At its front left corner the robot has a laser scanner just above the chassis' wing, so the corner's cover has to hang below the wing. You design that cover; 500 a year.

Datum: the vertical axis of the corner, x forward, y to the left, heights from the floor. The wing's underside is at 154.7, with two M4 studs pointing down at (24, −10) and (0, 16). Neighbouring fenders end at x −39 and at y −30, 1.3 nearer at their backs, and both of their faces lie 62 out from the axis.

A caster's stem stands at (−31, −18), in a steel pad 40 wide that is rounded about the stem and runs rearward under the wing. The caster's wheel is 125 high. Above z 122 it sweeps 60 mm round the stem, and 102 at axle height. Expect knocks from feet, in a dry hall.

The cover is a small quarter-round shell, so even at 500 a year a moulding tool is affordable. I choose ABS with a 3 mm wall.

Its outside is a 62 mm radius about the corner's axis, which runs on flush into both fenders. The ends leave gaps of at least 2 to them. The roof lies against the wing's underside, and two 4.5 mm holes take the studs, so nothing rises into the scanner's view.

The part is 32.7 high and ends at z 122. At that height the caster's wheel sweeps 60 mm round its stem, and the nearest wall is about 77 away.

A 52 mm round cut in the roof leaves 6 mm round the pad's end. It breaks out at the inner edges, where the pad passes rearward. The walls have 1.5° of draft. The two open ends lean 3°, because cavity and core shut against each other there.

CAD program (CadQuery, mm):

```python
"""Scanner guard, about the corner's axis; z = 0 is its lower edge, 122 above the floor."""

import cadquery as cq

CORNER_X, CORNER_Y = 376, 221  # scanner axes, and the centres of the covers' corners
CASTER_X = 345
CASTER_Y = 203
PLATE = 2.28
WING_Z = 157
UNDER_Z = WING_Z - PLATE
PAD_W = 40
WALL, EDGE_R = 3, 6
FENDER_R = 62
SIDE_END, FRONT_END = 337, 191
GUARD_FROM, GUARD_Z, GUARD_DRAFT = (SIDE_END + 3 - CORNER_X, FRONT_END + 3 - CORNER_Y), 122, 1.5
SHUT_OFF = 3  # lean of the open ends, where cavity and core meet
GUARD_SCREWS = [(24, -10), (0, 16)]


def guard_form(height, inset=0):
    """The rounded corner between two fenders, about the corner's axis."""
    r = FENDER_R - inset
    side = r + 2 * FENDER_R
    centre = r - side / 2
    return (
        cq.Workplane("XY", origin=(centre, centre, 0))
        .placeSketch(cq.Sketch().rect(side, side).vertices().fillet(r))
        .extrude(height - inset, taper=GUARD_DRAFT)
        .faces(">Z")
        .edges()
        .fillet(EDGE_R - inset)
    )


def guard_ends(height):
    (x0, y0), far = GUARD_FROM, 2 * FENDER_R
    return (
        cq.Workplane("XY")
        .polyline([(x0, y0), (far, y0), (far, far), (x0, far)])
        .close()
        .extrude(height, taper=SHUT_OFF)
    )


height = UNDER_Z - GUARD_Z
guard = guard_form(height).cut(guard_form(height, WALL)).intersect(guard_ends(height))

holes = (
    cq.Workplane("XY", origin=(0, 0, height))
    .pushPoints([(CASTER_X - CORNER_X, CASTER_Y - CORNER_Y)])
    .circle((PAD_W + 12) / 2)
    .extrude(-WALL)
    .pushPoints(GUARD_SCREWS)
    .circle(4.5 / 2)
    .extrude(-WALL)
)

result = guard.cut(holes)
```
